To read a solar cell's back voltage without the drop at the current contact, a tester has a spring probe inside its brass chuck, and the probe must be held there firmly but insulated from the brass. From the chuck's underside a 5 mm hole goes 12 mm up and continues to the top at 3.2 mm; the probe's metal receptacle is 2.4 mm across, with a 1 mm long press ring of 2.48 mm that ends up between 2.25 and 3.25 mm above the underside, and it reaches from 5 mm above the underside to 32 mm below. An earthed steel worktop with a 20 mm hole lies 1 to 2.5 mm below the chuck, the probe pushes with only 0.3 N, and one is needed in each of 150 testers a year.

Receptacle and chuck are both metal, so an insulating sleeve has to grip one and be gripped by the other. Phenolic laminate rod is turned for it: it is stiff enough to hold a press fit, and 150 a year suit a lathe.

The shank is 5.05 mm across for the 5 mm hole, and a 0.5 mm chamfer starts it straight. It is 11 mm long in a 12 mm hole, so the shoulder meets the chuck's underside before the end touches bottom.

The 2.4 mm bore guides the receptacle, whose press ring bites by 0.08 mm on its way in. The press fit in the chuck closes the bore along the shank by nearly 0.05 mm, and the receptacle would jam there, with its ring biting by about 0.13 mm. The bore is therefore reamed to 2.4 mm again once the sleeve is in the chuck, before the receptacle goes in; the reamer runs out into the 3.2 mm hole. The ring ends up inside the chuck, where the brass backs the 1.3 mm wall and keeps the laminate from splitting.

Below the chuck the sleeve widens to 10 mm for 8 mm. This part supports the receptacle further and covers it where it passes the worktop, with 5 mm of air to the steel all round.

The model, in FreeCAD:

```python
"""Sense sleeve. z = 0 is the chuck's underside, and z points down, away from the chuck."""

import FreeCAD as App
import Part
from FreeCAD import Vector

LEAD_IN = 0.5
PROBE_D = 2.4  # the bore is reamed to this again once the sleeve is in the chuck
SLEEVE_FLANGE = (10, 8)
SLEEVE_SHANK = (5.05, 11)


def barrel(d, z0, z1):
    return Part.makeCylinder(d / 2, z1 - z0, Vector(0, 0, z0))


sleeve = barrel(SLEEVE_FLANGE[0], 0, SLEEVE_FLANGE[1])
sleeve = sleeve.fuse(barrel(SLEEVE_SHANK[0], -SLEEVE_SHANK[1], 0)).removeSplitter()
tip = min(sleeve.Edges, key=lambda e: e.CenterOfMass.z)
sleeve = sleeve.makeChamfer(LEAD_IN, [tip])
sleeve = sleeve.cut(barrel(PROBE_D, -SLEEVE_SHANK[1] - 1, SLEEVE_FLANGE[1] + 1))

result = sleeve
Part.show(result)
```
